This part ties the two hulls of a 12 kg catamaran together behind its electronics bay. Heights z are from the skeg heels; y is from the centreline.

- The shell is ASA. Hull centres are at y = ±233. Inside, each hull is 46 mm wide at its floor (z = 54.3) and 119 mm at z = 228, with straight sides between; above that the sides lean out by 3°.
- The tunnel roof's inner face joins the hulls at z = 234.3, with 5.3 mm corner radii.
- Three lengthwise rails, 12 x 12 mm, lie on that roof at y = 0 and ±110 and must run through.
- Seam strips along the hull sides rest on this part at z = 238.
- Power and signal leads, up to 6 mm thick, pass high in each hull; bilge water must pass along the floor.
- Room above the roof ends at z = 290.
- Worst load: 88 N upward at each hull centre, against a load amidships.
- Wet with salt water; 40 a year.

I make both hull frames and the cross beam as one flat piece, so no joint sits where the bending passes from hull to bridge. It is laser-cut from 4 mm ASA, which bonds to the shell.

The beam stands 40 mm above the tunnel roof. The load gives 88 N x 233 mm = 20.5 N m amidships. The middle rail's notch takes 6.1 mm, because rail and beam are halved into each other, and leaves 33.9 mm: 20,500 / (4 x 33.9² / 6) = 27 MPa, against a yield near 45 MPa.

The hull plates stop at z = 237.9 as shoulders for the seam strips. A notch 64 mm wide and 26 mm deep in each shoulder takes the leads, well above the bilge. It starts where the beam ends, so the beam keeps its full height. A half-round of 8 mm radius at each floor lets bilge water through.

The model, in build123d:

```python
"""Aft bulkhead, drawn flat: X is the brief's y, Y is its height z, and the plate's thickness runs along Z."""

from math import cos, radians, tan
from build123d import *

HULL_Y = 233
HULL_HALF = 63
KNUCKLE = 232
KEEL, KNEE_X, RAMP = 52, 610, 12  # flat bottom, which rises from its knee to the stem so that the boat floats level
FLARE, EDGE_R, ROOT_R = 12, 6, 3
DRAFT = 3  # on transoms and topsides
WALL = 2.3
SEAM = 248
BOND = 0.1
STRIP_H = 20
BEAM_XS = (335, 720)
BEAM_H = 40
BEAM_HALF = 201
BEAM_R = 12
BULKHEAD_T, CABLE_NOTCH, LIMBER_R, CABLE_HOLE, CABLE_HOLE_AT = 4, (64, 26), 8, 16, (145, 18)
RAIL = 12
RAIL_Y = 110
LAP_PLAY = 0.1
CORE_HALF = HULL_HALF - EDGE_R
CREASE = KNUCKLE - 4
STRIP_Z, FLOOR_Z = SEAM - STRIP_H / 2, KNUCKLE + WALL + BOND
SIDES = (1, -1)  # port, starboard


def half_width(z):
    """Of a hull's core, at height z."""
    return CORE_HALF - (SEAM - max(z, CREASE)) * tan(radians(DRAFT)) - max(CREASE - z, 0) * tan(radians(FLARE))


def inner_half(z):
    """Of the room in a hull amidships, less the glue line."""
    return half_width(z) + (EDGE_R - WALL - BOND) / cos(radians(FLARE if z < CREASE else DRAFT))


def keel_z(x):
    return KEEL + max(x - KNEE_X, 0) * tan(radians(RAMP))


def grid(at, dx, dy):
    return sorted({(at[0] + i * dx / 2, at[1] + j * dy / 2) for i in SIDES for j in SIDES})


def halve_for_rails():
    """Cuts the rails' notches into the foot of the beam that is being sketched."""
    with Locations((0, FLOOR_Z)), GridLocations(RAIL_Y, 0, 3, 1):
        Rectangle(RAIL + 2 * LAP_PLAY, RAIL + 2 * LAP_PLAY, mode=Mode.SUBTRACT)


def bore_for_cables():
    with Locations((0, FLOOR_Z + CABLE_HOLE_AT[1])), GridLocations(2 * CABLE_HOLE_AT[0], 0, 2, 1):
        Circle(CABLE_HOLE / 2, mode=Mode.SUBTRACT)


x = BEAM_XS[0]
notched = True

foot, shoulder = keel_z(x + BULKHEAD_T / 2) + (WALL + BOND) / cos(radians(RAMP * (x > KNEE_X))), STRIP_Z - BOND
rows = [(inner_half(z), z) for z in (foot, CREASE - 0.5, shoulder)]
with BuildPart() as frame:
    with BuildSketch() as outline:
        with GridLocations(2 * HULL_Y, 0, 2, 1):
            Polygon(*rows, *[(-y, z) for y, z in rows[::-1]], align=None)
        fillet(outline.vertices().group_by(Axis.Y)[0], EDGE_R)
        with Locations((0, FLOOR_Z + BEAM_H / 2)):
            Rectangle(2 * BEAM_HALF, BEAM_H)
        fillet(outline.vertices().group_by(Axis.Y)[-1], BEAM_R)
        fillet(outline.vertices().filter_by(lambda v: abs(v.Y - FLOOR_Z) < BOND), ROOT_R + WALL)
        with Locations(*grid((0, foot), 2 * HULL_Y, 0)):
            Circle(LIMBER_R, mode=Mode.SUBTRACT)
        halve_for_rails()
        if notched:
            with Locations(*grid((0, shoulder), 2 * HULL_Y, 0)):
                RectangleRounded(CABLE_NOTCH[0], 2 * CABLE_NOTCH[1], LIMBER_R, mode=Mode.SUBTRACT)
        else:
            bore_for_cables()
    extrude(amount=BULKHEAD_T)

result = frame.part
```
